- Corner of a pool table's rail ring, round a drop pocket.
- Datum: corner of the playing area at bed level; x and y point outward.
- Two rails meet it at right angles, with end faces at x = -27 and y = -27. Each is 43 mm thick and lies between 51 and 163 mm outside the playing area.
- Each rail has a tongue 10 mm long and 15 mm thick at mid-height. An M8 bolt comes out of its end 116 mm from the datum, 21.5 mm up, and reaches 48 mm into the block.
- Pocket liner centred at (26, 26): radius 56.5 in the top 3 mm, then leaning outward at 35 degrees to radius 70, and straight below.
- The joints must stay closed through seasonal humidity and be made on site.
- Top and outer faces are on show.
- Four per table, 1,200 a year.

Two rails have to be pulled up tight here without a fastening in sight. The block is an L of pine, 190 mm over its outer sides and flush with the rails.

Each joint face has a groove 10.5 mm deep and 15.2 mm high. That leaves the tongue 0.5 mm at its tip and 0.2 mm in height, so the faces close first.

The M8 bolt cannot hold in pine, so it enters an 8.5 mm hole, 55 mm deep, and pulls on a steel cross dowel. The dowel's 12.5 mm hole is bored from below, 38 mm behind the joint, and stops 11.5 mm under the top. About 15 mm of wood stays between it and the pocket's undercut.

The undercut follows the liner and leaves a 3 mm upright land at the top edge. The piece is planed, routed and drilled, then stained and varnished with the joints masked. Exposed edges are rounded.

CAD program (CadQuery, mm):

```python
"""Corner block."""

from math import radians, tan
import cadquery as cq

FIT = 0.2  # play in wooden joints
EASE = 2  # radius of the eased edges
CUSHION_W, RAIL_W, RAIL_T, BLOCK_W = 51, 112, 43, 190
OUTER = CUSHION_W + RAIL_W
TONGUE_T = 15
GROOVE_DEPTH = 10.5
DRAW_Y = 116
DRAW_HOLE_D = 8.5
DRAW_HOLE_DEPTH = 55
DRAW_NUT, DRAW_NUT_IN = (12, 30, 10), 38
POCKET_R = 56.5
CORNER_OFFSET = 26
HOOD_LEAN, HOOD_LAND, HOOD_R = 35, 3, 70  # wood and liner lean over the ball all round and turn it down
HOOD_H = HOOD_LAND + (HOOD_R - POCKET_R) / tan(radians(HOOD_LEAN))
TAIL_DEPTH = 95
NUT_PLAY = 0.5
CORNER_POCKET = cq.Plane(origin=(CORNER_OFFSET, CORNER_OFFSET, RAIL_T), xDir=(-1, -1, 0), normal=(-1, 1, 0))


def nut_seat(nut, height):
    """The hole for a cross dowel whose thread lies at that height inside the face."""
    return nut[0] + NUT_PLAY, height + nut[2]


def hood():
    """A pocket's undercut in the wood; y = 0 is the top of the rails."""
    return (
        cq.Workplane(CORNER_POCKET)
        .polyline([
            (0, 0),
            (POCKET_R, 0),
            (POCKET_R, -HOOD_LAND),
            (HOOD_R, -HOOD_H),
            (HOOD_R, -TAIL_DEPTH),
            (0, -TAIL_DEPTH),
        ])
        .close()
        .revolve(360, (0, 0), (0, 1))
    )


JOINT = OUTER - BLOCK_W


def joint_cut():
    """Groove, draw hole and nut seat of one joint; x points into the block."""
    nut_d, nut_depth = nut_seat(DRAW_NUT, RAIL_T / 2)
    groove = cq.Workplane("XY").box(2 * GROOVE_DEPTH, BLOCK_W, TONGUE_T + FIT)
    draw_hole = cq.Workplane("YZ").circle(DRAW_HOLE_D / 2).extrude(DRAW_HOLE_DEPTH)
    nut_hole = (
        cq.Workplane("XY", origin=(DRAW_NUT_IN, 0, -RAIL_T / 2))
        .circle(nut_d / 2)
        .extrude(nut_depth)
    )
    return groove.union(draw_hole).union(nut_hole)


# The origin is the corner of the playing area.
block = (
    cq.Workplane("XY")
    .polyline([
        (JOINT, CUSHION_W),
        (CUSHION_W, CUSHION_W),
        (CUSHION_W, JOINT),
        (OUTER, JOINT),
        (OUTER, OUTER),
        (JOINT, OUTER),
    ])
    .close()
    .extrude(RAIL_T)
    .edges("|Z")
    .edges(">XY")
    .fillet(1.5 * EASE)
)
block = (
    block.faces("<Z or >Z")
    .edges()
    .filter(lambda e: max(e.Center().x, e.Center().y) > OUTER - EASE)
    .fillet(EASE)
)

joint = joint_cut()
block = (
    block.cut(joint.translate((JOINT, DRAW_Y, RAIL_T / 2)))
    .cut(joint.rotate((0, 0, 0), (0, 0, 1), 90).translate((DRAW_Y, JOINT, RAIL_T / 2)))
    .cut(hood())
)

result = block
```
